Seven times along a welding robot, a bundle of hoses or cables is clamped to a flat pad. We need the lower clamp half, one design for all seven places.

Taking the pad's surface midway between the screws as datum:
- The bundle is 45 mm in diameter (thinner ones are packed out). Its axis lies 30 mm above the pad, level with a grommet it enters nearby.
- The upper half meets this part at that height.
- M6 screws at 36 mm either side of the axis pass down through both halves into the pad.
- The tightest pads offer 92 mm across the bundle and 45 mm along it.
- At one place two of these clamps stand side by side, with their bundles' axes 89 mm apart.
- Load: about 100 N in any direction as the arm speeds up. The bundle flexes on leaving the clamp.
- Water and spatter.

Quantity: 2,800 a year.

A block of 6061-T6, milled to profile from bar and drilled, meets all seven places. Its height is fixed at 30 mm by the bundle's axis. A half bore of 45 mm leaves 7.5 mm of metal beneath the bundle.

The block is 88 mm across, 8 mm beyond each screw, and 40 mm along the bundle, so it stays inside the smallest pad. Where two clamps stand side by side, 1 mm is left between them. The 6.6 mm screw holes keep 10 mm of wall to the bore. With only 100 N to carry, the screws simply press the block to its pad and nothing else needs to locate it.

The edges of the bore are the part that could do harm, since the bundle flexes there. Both mouths therefore flare by 2 mm at 45°. The two lower edges that run along the bundle are rounded to 3 mm.

The part in CadQuery (millimetres):

```python
"""Hose saddle. The bundle's axis is the y axis, at z = 0; the pad's surface lies at z = -30."""

import cadquery as cq

CLEARANCE = 6.6  # M6
CLAMP_WIDTH = 40
SADDLE = 30
CLAMP_MOUTH = 2
BORE = 45
SCREW = 36  # the x of the screw at each end

half = CLAMP_WIDTH / 2
r = BORE / 2
mouth = r + CLAMP_MOUTH

bore = (
    cq.Workplane("XY")
    .polyline([
        (0, -half - 1),
        (mouth + 1, -half - 1),
        (r, CLAMP_MOUTH - half),
        (r, half - CLAMP_MOUTH),
        (mouth + 1, half + 1),
        (0, half + 1),
    ])  # flared mouths
    .close()
    .revolve(360, (0, 0, 0), (0, 1, 0))
)

result = (
    cq.Workplane("XY", origin=(0, 0, -SADDLE))
    .box(2 * SCREW + 16, CLAMP_WIDTH, SADDLE, centered=(True, True, False))
    .edges("|Y and <Z")
    .fillet(3)
    .faces(">Z")
    .workplane(origin=(0, 0, 0))
    .pushPoints([(-SCREW, 0), (SCREW, 0)])
    .hole(CLEARANCE)
    .cut(bore)
)
```
